- Passes the tilt motor's torque to a camera head, inside one arm of its fork.
- Datum: the arm's flat, on the idler's pin; heights from the flat.
- Fixed pin, 3 mm, its end 3.5 high.
- Driving pinion: module 0.5, 32 teeth, 21 mm from the pin. Driven gear: 48 teeth, 25 mm from the pin, on the opposite side. Both have their teeth from 0.5 to 3.5 high.
- The room under the arm's cap is 28 mm wide and 3.9 high.
- A clutch limits the driven gear to 0.8 N m. Tilt is 90 degrees each way at 40 degrees a second. The fork also rolls right round, so the arm can be on top or undermost.
- Dry gas, light grease.
- 200 a year.

Both distances give the same count: 2 x 25 / 0.5 − 48 = 52 and 2 x 21 / 0.5 − 32 = 52. With 52 teeth the gear is 27 mm across and clears the room's sides by 0.5 mm.

The clutch sets the load: 0.8 / 0.012 = 67 N at the teeth. With this arm undermost the gear lies on the cap, 0.4 mm out of line with its mates, and 2.6 mm of its 3 mm face is in mesh. With a form factor of 0.41, that is 67 / (2.6 x 0.5 x 0.41) = 126 MPa. The pin takes twice the tooth force, 133 N, then over 3 mm of bore, or 15 MPa. Brass C360 bears both and runs on the steel pin without a bush, so I ream the bore to 3.03 mm.

An 8 mm boss, 0.4 mm high, carries the gear just off the arm, so the teeth don't rub on it. The cap, 0.4 mm above, keeps the gear on its pin, and no clip is needed. The blank is turned and reamed, then hobbed.

The model, in build123d:

```python
"""Tilt idler. Z 0 is the lower face of its teeth, 0.5 above the arm's flat; the boss points to the arm."""

from functools import cache
from math import acos, cos, degrees, pi, radians, sin, tan
from build123d import *

DOWEL_SLIP = 3.03
FINE_M = 0.5
IDLER_TEETH = 52
TILT_GEAR_W = 3
Z = Vector(0, 0, 1)
UP = (Align.CENTER, Align.CENTER, Align.MIN)
CUT = Mode.SUBTRACT


def polar(r, angle, about=(0, 0)):
    return (about[0] + r * cos(radians(angle)), about[1] + r * sin(radians(angle)))


def outline(*corners, plane=Plane.XY):
    """A polygon; a corner's third number is its radius."""
    with BuildSketch(plane) as sketch:
        with BuildLine():
            Polyline(*[c[:2] for c in corners], close=True)
        make_face()
        for x, y, r in (c for c in corners if len(c) == 3):
            fillet(sketch.vertices().sort_by_distance((x, y, 0))[0], r)
    return sketch.sketch


def half(*corners):
    """The half section (radius, height) of a round piece."""
    return outline(*corners, plane=Plane.XZ)


def involute(module, teeth, backlash, foot=0):
    """Radius and half angle (degrees) of a 20 degree tooth, from root to tip; foot: what the hob leaves at each side of the root."""
    pitch, pressure = module * teeth / 2, radians(20)
    base, root, tip = pitch * cos(pressure), pitch - 1.25 * module, pitch + module
    roll = lambda r: tan(acos(min(base / r, 1))) - acos(min(base / r, 1))
    start = max(base, root)
    radii = [root] * (base > root) + [start, (start + tip) / 2, tip]
    return [(r, degrees(pi / 2 / teeth - backlash / 2 / pitch + roll(pitch) - roll(r) + foot / r * (r < base))) for r in radii]


BACKLASH = 0.05


def all_round(edges, count):
    """One tooth's edges, repeated into a closed outline."""
    with BuildSketch() as sketch:
        add(Face(Wire([edge.rotate(Axis.Z, 360 * k / count) for k in range(count) for edge in edges])))
    return sketch.sketch


@cache
def spur_outline(teeth):
    flank, step = involute(FINE_M, teeth, BACKLASH, 0.15 * FINE_M), 360 / teeth
    (root, root_angle), (tip, _) = flank[0], flank[-1]
    rise, fall = ([polar(r, s * a) for r, a in flank] for s in (-1, 1))
    with BuildLine() as tooth:
        for side in (rise, fall):
            ThreePointArc(*side[-3:])
            if len(side) > 3:
                Line(*side[:2])
        ThreePointArc(rise[-1], (tip, 0), fall[-1])
        ThreePointArc(fall[0], polar(root, step / 2), polar(root, step - root_angle))
    return all_round(tooth.edges(), teeth)


@cache
def make_ring(bore, outside, width):
    """A plain ring that stands on Z 0; it clears the blank's rim for the teeth."""
    with BuildPart() as ring:
        Cylinder(outside / 2, width, align=UP)
        Cylinder(bore / 2, width, align=UP, mode=CUT)
    return ring.part


def tip_of(teeth):
    return FINE_M * (teeth / 2 + 1)


def plain_gear_blank(teeth, bore, width, boss=0):
    foot = [(bore / 2, -boss), (4, -boss), (4, 0)] if boss else [(bore / 2, 0)]
    with BuildPart() as blank:
        revolve(half(*foot, (tip_of(teeth), 0), (tip_of(teeth), width), (bore / 2, width)), Axis.Z)
    return blank.part


TILT_IDLER = (IDLER_TEETH, DOWEL_SLIP, TILT_GEAR_W, 0.4)
blank = plain_gear_blank(*TILT_IDLER)
teeth = IDLER_TEETH
start = 0
width = TILT_GEAR_W

with BuildPart() as gear:
    add(blank)
    add(make_ring(FINE_M * (teeth - 2.8), 2 * tip_of(teeth) + 1, width).moved(Pos(0, 0, start)), mode=CUT)
    rim = Face(spur_outline(teeth).face().outer_wire(), [Wire.make_circle(FINE_M * (teeth - 2.8) / 2)])
    extrude(Pos(0, 0, start) * rim, width, dir=Z)

result = gear.part
```
